Backplate of a sprayer's air tower. The fan blows against it, and air leaves sideways past the nozzles. Positions are (sideways, up) from the fan axis, in mm.

- Fan: throat radius 220. Bearing housing 66 diameter, four M8 on an 88 circle at 45 degrees.
- Frame posts, M8: (±137.5, −92), (±137.5, 38), (0, 151). The wall must shift 25 down to fit the belt and 14 up to tension it.
- Duct spacers, M6, 12 diameter: (±172, −307), (±199, −119), (±234, 25), (±88, 278), (±88, 653).
- Nozzle studs, 13.2 diameter: (±195.5, −285), (±216, −87), (±164, 170), (±118, 339), (±118, 538).
- Belt guard, M6: (±130, −282). Cable gland, M20: (32, 573).
- A 25 mm square mast stiffens the front face from 188 up.
- Carries about 30 kg over rough ground; copper spray; hands touch its edges.
- Ten a year.

Every neighbour meets this wall flat, on its front or its rear, so it stays a plain laser-cut sheet, with all its holes placed in one cut. Stainless 304 stands the copper spray without a coat that nozzles and nuts would chip. At 3 mm it carries the spindle, and the mast stiffens the tall upper part.

The outline follows the air. Level with the fan it is 496 mm wide, 28 mm beyond the throat on each side, and the centres of the outermost spacers still lie 14 mm inside the edge. Above the fan it narrows to 284 mm, which leaves 24 mm outside the centres of the upper nozzles. The whole sheet is 1000 mm tall.

The five post holes are slots 9 mm wide. They let the wall drop 25 mm and rise 14 mm with the fan on it, so no tensioning pulley is needed. The nozzle holes are 14 mm. The edges are chamfered by machine, because the sheet is too long for the tumbler.

CAD program (build123d, mm):

```python
"""Back wall. Heights are measured from the ground, and the fan axis lies at FAN_Z; the front face is at x = 0."""

import math
from build123d import *

SIDES = (-1, 1)  # left, right
TUBE = 25
STATION_Z = 1300
TOWER_GLAND = 32
FRAME_HALF = 150
UPRIGHT_Y = FRAME_HALF - TUBE / 2
STANDOFFS = [(s * UPRIGHT_Y, z) for z in (635, 765) for s in SIDES] + [(0, 878)]
MOTOR_PTO = (365, 0, 401)
PUMP_RISE = 44
PUMP_Z = MOTOR_PTO[2] + PUMP_RISE
BELT_SLACK = 25
BELT_TAKE_UP = 14
GUARD_BOLTS = [(s * 130, PUMP_Z) for s in SIDES]
FAN_Z = 727
BACK_T = 3
TOWER_TOP = 1400
HOUSING_D = 66
HOUSING_BOLT_R = 44
SPACERS = [(s * y, z) for y, z in ((172, 420), (199, 608), (234, 752), (88, 1005), (88, 1380)) for s in SIDES]
BOOM = [(180, 328), (190, 405), (216, 580), (216, 770), (118, 1010), (118, 1325)]
NOZZLE_ZS = (442, 640, 897, 1066, 1265)
X, Y, Z = Vector(1, 0, 0), Vector(0, 1, 0), Vector(0, 0, 1)
AXES = {"x": X, "y": Y, "z": Z}
CUT = Mode.SUBTRACT
CLEARANCE = {3: 3.4, 4: 4.5, 6: 6.6, 8: 9, 10: 11, 12: 13.5, 16: 17.5}
THROUGH = (-1500, 1500)


def polar(r, degrees, centre=(0, 0)):
    return centre[0] + r * math.cos(math.radians(degrees)), centre[1] + r * math.sin(math.radians(degrees))


def ring_of(count, r, start=0, centre=(0, 0)):
    return [polar(r, start + k * 360 / count, centre) for k in range(count)]


def symmetric(half):
    """The corners on one side, then their mirror images."""
    return [*half, *[(-u, *rest) for u, *rest in reversed(half)]]


def across(axis, level=0):
    """The sketch plane square to an axis; its coordinates are the other two, in the order x, y, z."""
    return {"x": Plane.YZ.offset(level), "y": Plane.XZ.offset(-level), "z": Plane.XY.offset(level)}[axis]


def outline(plane, corners):
    """A polygon; a third number rounds that corner."""
    with BuildSketch(plane) as sketch:
        Polygon(*[tuple(corner[:2]) for corner in corners], align=None)
        for u, v, *radius in corners:
            if any(radius):
                fillet(sketch.vertices().sort_by_distance((u, v, 0))[0], radius[0])
    return sketch.sketch


def loop(plane, a, ra, b, rb):
    """The outline round two circles."""
    a, b = Vector(a), Vector(b)
    way = (b - a).normalized()
    up, down = (way.rotate(Axis.Z, s * math.degrees(math.acos((ra - rb) / (b - a).length))) for s in SIDES)
    with BuildSketch(plane) as sketch:
        with BuildLine():
            Line(a + up * ra, b + up * rb)
            ThreePointArc(b + up * rb, b + way * rb, b + down * rb)
            Line(b + down * rb, a + down * ra)
            ThreePointArc(a + down * ra, a - way * ra, a + up * ra)
        make_face()
    return sketch.sketch


def prism(axis, corners, span, mode=Mode.ADD):
    extrude(outline(across(axis, span[0]), corners), span[1] - span[0], dir=AXES[axis], mode=mode)


def link(axis, a, ra, b, rb, span, mode=Mode.ADD):
    extrude(loop(across(axis, span[0]), a, ra, b, rb), span[1] - span[0], dir=AXES[axis], mode=mode)


def rounds(axis, d, centres, span, mode=Mode.ADD):
    with BuildSketch(across(axis, span[0])) as sketch:
        with Locations(*[tuple(centre) for centre in centres]):
            Circle(d / 2)
    extrude(sketch.sketch, span[1] - span[0], dir=AXES[axis], mode=mode)


def holes(axis, d, centres=((0, 0),), span=THROUGH):
    rounds(axis, d, centres, span, CUT)


HOUSING_HOLES = ring_of(4, HOUSING_BOLT_R, 45)


def on_boom(z):
    """The boom's y at a height, and its slope from upright."""
    (y0, z0), (y1, z1) = next((a, b) for a, b in zip(BOOM, BOOM[1:]) if z <= b[1])
    return y0 + (y1 - y0) * (z - z0) / (z1 - z0), math.degrees(math.atan2(y1 - y0, z1 - z0))


NOZZLES = [(s * on_boom(z)[0], z) for s in SIDES for z in NOZZLE_ZS]

with BuildPart() as part:
    prism("x", symmetric([(208, 400, 15), (248, 600, 200), (248, 785, 200), (142, 1020, 200), (142, TOWER_TOP, 20)]), (0, BACK_T))
    holes("x", HOUSING_D + 0.4, [(0, FAN_Z)])
    holes("x", CLEARANCE[8], [(y, FAN_Z + z) for y, z in HOUSING_HOLES])
    holes("x", CLEARANCE[6], SPACERS + GUARD_BOLTS)
    holes("x", 14, NOZZLES)
    holes("x", 20.5, [(TOWER_GLAND, STATION_Z)])
    for y, z in STANDOFFS:  # slots to tension the belt
        link("x", (y, z - BELT_TAKE_UP), CLEARANCE[8] / 2, (y, z + BELT_SLACK), CLEARANCE[8] / 2, THROUGH, CUT)

result = part.part
```
